Body of an RJ45 keystone jack. Datum: x from the face, y from the middle, z from the nose's underside; mm.

- Plate: opening 14.9 wide, 19.3–19.5 high, sheet to 1.6; face 14.5 x 16.1. Clips in from behind, freed by a finger.
- Plug: port 11.9 x 6.8, floor z 5.2; latch slots 6.3 and 4.06; catch x 2.4. Behind the catch: 6.0 for the body, 8.3 for the nose.
- Eight spring arms, 0.45 wide, pitch 1.02, rise from x 2.8, z 2.3 to z 8.2 at x 12, pressing upward; keep them apart.
- Sliding in from behind: contact carrier 11.2 wide from x 12.5, z 1.4–3.3; board 17.6 wide, x 13.7–31.2, underside z 0.4, tails 0.3 below at y ±6 and |y| < 4; block 17.7 wide, hooks to y ±9.5 at x 25–27.5, z 5.2–7.3.
- Two labels, 17.6 x 6.6 x 0.1.
- Loads: 50 N on the plug's catch, 50 N rearward on the block's two hooks together (a pull on the cable), 100 N down on the board.
- Pitch 22; V-0; 1,000,000 a year.

The plate calls for a snap, and at this volume I want it in the same moulding. ABS V0 allows that: the latch is 1.0 mm thick and 11.6 wide, with 10.5 from barb to root, so 1.0 mm of bending strains it 1.5 × 1.0 × 1.0 / 10.5² = 1.4 %, under the yield of about 2 %. A fixed ridge 2.2 mm high holds the opposite edge.

Four slides form the port, the rear and the flanks. The catch shoulders are shaped by steel from behind, and the comb's 0.6 mm slots open into the throat below. Their teeth taper to 0.1 mm, so arms coming from beneath find their slots.

The tray's walls are about 1 mm thick. Ribs on both sides of the tails at y ±6 carry the board, so a punch doesn't bend it across a wide gap. Windows in the walls take the hooks, and the label recesses surround them, so the labels hide the holes.

The part in CadQuery (millimetres):

```python
"""Housing."""

from math import cos, radians, tan
import cadquery as cq

DRAFT = 0.5
PLAY, EDGE_R = 0.05, 0.2
NOSE_W, NOSE_H, NOSE_R = 14.5, 16.1, 0.4  # keystone face
PANEL_T, PANEL_PLAY = 1.6, 0.15  # keystone plate, between flange and ridge or barb
FLANGE_X, TRAY_X, TRAY_END = 10.7, 13.5, 31.1
BODY_W, BODY_R = 20, 0.8
UNDERSIDE, RIM_Z = -1.1, 9.2
SCALLOP_Z0, SCALLOP_Z1, SCALLOP_DEPTH = 6.8, 15.6, 1.8
RIDGE_X, RIDGE_W, RIDGE_H, LAND = 6.5, 10.2, 2.2, 0.5
LATCH_W, LATCH_T, LATCH_GAP, LATCH_HEEL = 11.6, 1, 1.1, 21.2
LATCH_TIP, LATCH_LAND, LATCH_ROOT = 6.6, 0.2, 19.5
BARB_Z = -4.2
BARB_LAND = 0.6
FOOT_X, FOOT_RAMP, FOOT_Y, FOOT_W = 25.2, 2, 6.1, 2.9
BADGE_W, BADGE_H, BADGE_Z, BADGE_DEPTH = 11, 3, 2.2, 0.3
EJECTOR_D, EJECTOR_X, EJECTOR_Y, EJECTOR_DEPTH = 2.2, 13.7, 8, 0.2
STAMP_D, STAMP_PIP, STAMP_X, STAMP_DEPTH = 3.2, 1.2, 29, 0.15
LABEL_L, LABEL_H, LABEL_T, LABEL_R = 17.6, 6.6, 0.1, 0.6
LABEL_X, LABEL_Z, LABEL_PLAY = 21.9, 4.3, 0.15
PORT_W, PORT_H, PORT_Z, PORT_LEAD = 11.9, 6.8, 5.2, 0.25
NOTCH_W, KEY_W, CATCH_X, CATCH_Z, NOTCH_TOP = 6.3, 4.06, 2.4, 13.6, 15.2
WAYS, PITCH = 8, 1.02
STOP_X, STOP_Y, STOP_Z = 8.55, 3.4, 9.6  # lugs that stop the plug
COMB_X, COMB_END, COMB_SLOT, COMB_H, COMB_LEAD, COMB_TIP = 11, 12, 0.6, 1.3, 0.4, 0.1  # comb with pointed teeth
WINDOW_W, SHUT_OFF = 12.4, 0.3  # the room behind the catch runs this far into the port
POCKET_X, POCKET_W, POCKET_H, THROAT_W = 2, 11.6, 2, 9  # room for the contacts
WALL = 1
FLOOR_Z, RIB_Y, RIB_PITCH, RIB_W = -0.2, 6.2, 3, 0.9  # seat of the board
HOOK_X = 25
HOOK_L = 2.5
HOOK_Z = 5.2
HOOK_H = 2.1
SNAP_PLAY = 0.25
BOARD_T = 1
BOARD_Z = 0.4
STRIP_T = 0.35
TIP_Z = 8.2
ARM_ANGLE = 22
BLOCK_X = 14.5


def gain(length):
    """What the draft adds to a side over this length."""
    return length * tan(radians(DRAFT))


GRIP_X = FLANGE_X - PANEL_T - PANEL_PLAY
PORT_TOP = PORT_Z + PORT_H
BOARD_TOP = BOARD_Z + BOARD_T
SILL_Z = BOARD_TOP - PLAY
COMB_TOP = TIP_Z + STRIP_T / 2 / cos(radians(ARM_ANGLE))
LATCH_IN = UNDERSIDE - LATCH_GAP
LATCH_OUT = LATCH_IN - LATCH_T
SNAP_X, SNAP_Z = (HOOK_X - SNAP_PLAY, HOOK_X + HOOK_L + PLAY), (HOOK_Z - SNAP_PLAY, HOOK_Z + HOOK_H + PLAY)
WAY_Y = [(k - (WAYS - 1) / 2) * PITCH for k in range(WAYS)]  # contacts 1 to 8


def band(x, width, z0, z1):
    """A centred rectangle across the part at x, given by its width and its lower and upper edges."""
    return cq.Workplane("YZ", origin=(x, 0, (z0 + z1) / 2)).rect(width, z1 - z0)


def port_room():
    """The port as it opens to the front, with its stepped notch and the slots of the comb."""
    ease = gain(STOP_X)
    lug_y = (STOP_Y + NOSE_W / 2) / 2
    lugs = (
        cq.Workplane("YZ", origin=(STOP_X, 0, (STOP_Z + NOSE_H) / 2))
        .pushPoints([(-lug_y, 0), (lug_y, 0)])
        .rect(NOSE_W / 2 - STOP_Y, NOSE_H - STOP_Z)
        .extrude(COMB_END - STOP_X)
    )
    levels = [(PITCH - COMB_TIP, -PLAY), (PITCH - COMB_TIP, 0), (COMB_SLOT, COMB_LEAD), (COMB_SLOT, COMB_H)]
    slot = (
        cq.Workplane("YZ", origin=(COMB_X, 0, COMB_TOP - COMB_H))
        .polyline([(w / 2, v) for w, v in levels] + [(-w / 2, v) for w, v in levels[::-1]])
        .close()
        .extrude(COMB_END - COMB_X)
    )
    room = (
        band(0, PORT_W + 2 * ease, PORT_Z - ease, PORT_TOP + ease).extrude(COMB_X, taper=DRAFT)
        .union(band(0, NOTCH_W, PORT_Z, CATCH_Z).extrude(CATCH_X))
        .union(band(0, KEY_W, CATCH_Z, NOTCH_TOP - gain(COMB_END - CATCH_X)).extrude(CATCH_X))
        .cut(lugs)
    )
    for y in WAY_Y:
        room = room.union(slot.translate((0, y, 0)))
    return room


def nose_room():
    """What opens to the rear: the window, the room behind the catch and the contacts' pocket."""
    reach = COMB_END - CATCH_X
    depth = COMB_END - POCKET_X
    return (
        band(COMB_END, WINDOW_W, SILL_Z, NOTCH_TOP).extrude(BLOCK_X - COMB_END)
        .union(band(COMB_END, NOTCH_W + 2 * gain(reach), PORT_TOP - SHUT_OFF, NOTCH_TOP).extrude(-reach, taper=DRAFT))
        .union(band(COMB_END, POCKET_W, SILL_Z, SILL_Z + POCKET_H).extrude(-depth, taper=DRAFT))
        .union(band(COMB_END, THROAT_W, SILL_Z, COMB_TOP - COMB_H).extrude(-depth, taper=DRAFT))
    )


fall, lean = gain(TRAY_END - FLANGE_X), gain(NOSE_H - RIM_Z)

# nose
nose = (
    cq.Workplane("XZ")
    .polyline([(0, 0), (FLANGE_X, -gain(FLANGE_X)), (FLANGE_X, NOSE_H), (0, NOSE_H)])
    .close()
    .extrude(NOSE_W / 2, both=True)
    .edges("not >X")
    .fillet(NOSE_R)
)

# flange and tray
tray = (
    cq.Workplane("XZ")
    .polyline([
        (FLANGE_X, UNDERSIDE), (TRAY_END, UNDERSIDE - fall), (TRAY_END, RIM_Z), (TRAY_X, RIM_Z),
        (TRAY_X - lean, NOSE_H), (FLANGE_X, NOSE_H),
    ])
    .close()
    .extrude(BODY_W / 2, both=True)
    .edges(cq.selectors.NearestToPointSelector((TRAY_X, 0, RIM_Z)))
    .fillet(BODY_R)
    .edges()
    .filter(lambda e: abs(e.Center().y) > BODY_W / 4 and not 0 < e.Center().z < NOSE_H - PLAY)
    .fillet(BODY_R)  # top and bottom edges
    .edges("|X")
    .filter(lambda e: abs(e.Center().z - RIM_Z) < PLAY)
    .fillet(NOSE_R)
)

# scallops in the flange
scallops = (
    cq.Workplane("XZ", origin=(0, BODY_W / 2, 0))
    .moveTo(FLANGE_X, SCALLOP_Z0)
    .threePointArc((FLANGE_X + SCALLOP_DEPTH, (SCALLOP_Z0 + SCALLOP_Z1) / 2), (FLANGE_X, SCALLOP_Z1))
    .close()
    .extrude((BODY_W - NOSE_W) / 2, both=True)
    .mirror("XZ", union=True)
)

# the tray is open above and behind; ribs on both sides of the IDCs carry the board
hollow = (
    cq.Workplane("XY", origin=((TRAY_X - lean + TRAY_END + 1) / 2, 0, NOSE_H))
    .rect(TRAY_END + 1 - TRAY_X + lean, BODY_W - 2 * (WALL - lean))
    .extrude(FLOOR_Z - NOSE_H, taper=DRAFT)
)
ribs = (
    cq.Workplane("XY", origin=((TRAY_X + TRAY_END) / 2, 0, FLOOR_Z))
    .pushPoints([(0, y + dy) for y in (-RIB_Y, RIB_Y) for dy in (-RIB_PITCH / 2, RIB_PITCH / 2)])
    .rect(TRAY_END - TRAY_X, RIB_W)
    .extrude(BOARD_Z - FLOOR_Z)
)
tray = tray.cut(scallops).cut(hollow).union(ribs)

# fixed ridge
ridge = (
    cq.Workplane("XZ")
    .polyline([(RIDGE_X, NOSE_H), (GRIP_X, NOSE_H), (GRIP_X, NOSE_H + RIDGE_H), (GRIP_X - LAND, NOSE_H + RIDGE_H)])
    .close()
    .extrude(RIDGE_W / 2, both=True)
    .edges("|Y and >Z")
    .fillet(EDGE_R)
)

# mounting latch
droop = gain(LATCH_ROOT - LATCH_TIP)
latch = (
    cq.Workplane("XZ")
    .polyline([
        (LATCH_TIP, LATCH_IN - droop), (LATCH_TIP, LATCH_IN - droop - LATCH_LAND), (GRIP_X - BARB_LAND, BARB_Z), (GRIP_X, BARB_Z),
        (GRIP_X, LATCH_OUT), (LATCH_ROOT + LAND, LATCH_OUT), (LATCH_HEEL, UNDERSIDE), (LATCH_ROOT, UNDERSIDE),
        (LATCH_ROOT, LATCH_IN),
    ])
    .close()
    .extrude(LATCH_W / 2, both=True)
    .edges("|Y")
    .filter(lambda e: e.Center().x > FLANGE_X and e.Center().z < LATCH_IN + PLAY)
    .fillet(LAND)
)

# feet, level with the latch's back
feet = (
    cq.Workplane("XZ", origin=(0, FOOT_Y, 0))
    .polyline([(FOOT_X, UNDERSIDE), (FOOT_X + FOOT_RAMP, LATCH_OUT), (TRAY_END, LATCH_OUT), (TRAY_END, UNDERSIDE)])
    .close()
    .extrude(FOOT_W / 2, both=True)
    .mirror("XZ", union=True)
)

housing = nose.union(tray).union(ridge).union(latch).union(feet)

# port, with a lead-in
housing = housing.cut(port_room()).cut(nose_room())
mouth = housing.faces("<X").val().innerWires()[0]
housing = housing.newObject(mouth.Edges()).chamfer(PORT_LEAD)

# badge, label recesses, snap windows, ejector marks and cavity stamp
badge = band(0, BADGE_W, BADGE_Z - BADGE_H / 2, BADGE_Z + BADGE_H / 2).extrude(BADGE_DEPTH)
labels = (
    cq.Workplane("XZ", origin=(LABEL_X, BODY_W / 2, LABEL_Z))
    .rect(LABEL_L + 2 * LABEL_PLAY, LABEL_H + 2 * LABEL_PLAY)
    .extrude(LABEL_T, both=True)
    .edges("|Y")
    .fillet(LABEL_R)
    .mirror("XZ", union=True)
)
snaps = (
    cq.Workplane("XZ", origin=(sum(SNAP_X) / 2, BODY_W / 2, sum(SNAP_Z) / 2))
    .rect(SNAP_X[1] - SNAP_X[0], SNAP_Z[1] - SNAP_Z[0])
    .extrude(2 * WALL, both=True)
    .mirror("XZ", union=True)
)
ejectors = (
    cq.Workplane("XY", origin=(0, 0, UNDERSIDE - EJECTOR_DEPTH))
    .pushPoints([(EJECTOR_X, -EJECTOR_Y), (EJECTOR_X, EJECTOR_Y)])
    .circle(EJECTOR_D / 2)
    .extrude(2 * EJECTOR_DEPTH)
)
stamp = (
    cq.Workplane("XY", origin=(STAMP_X, 0, UNDERSIDE - fall))
    .circle(STAMP_D / 2)
    .circle(STAMP_PIP / 2)
    .extrude(STAMP_DEPTH)
)

result = housing.cut(badge).cut(labels).cut(snaps).cut(ejectors).cut(stamp)
```
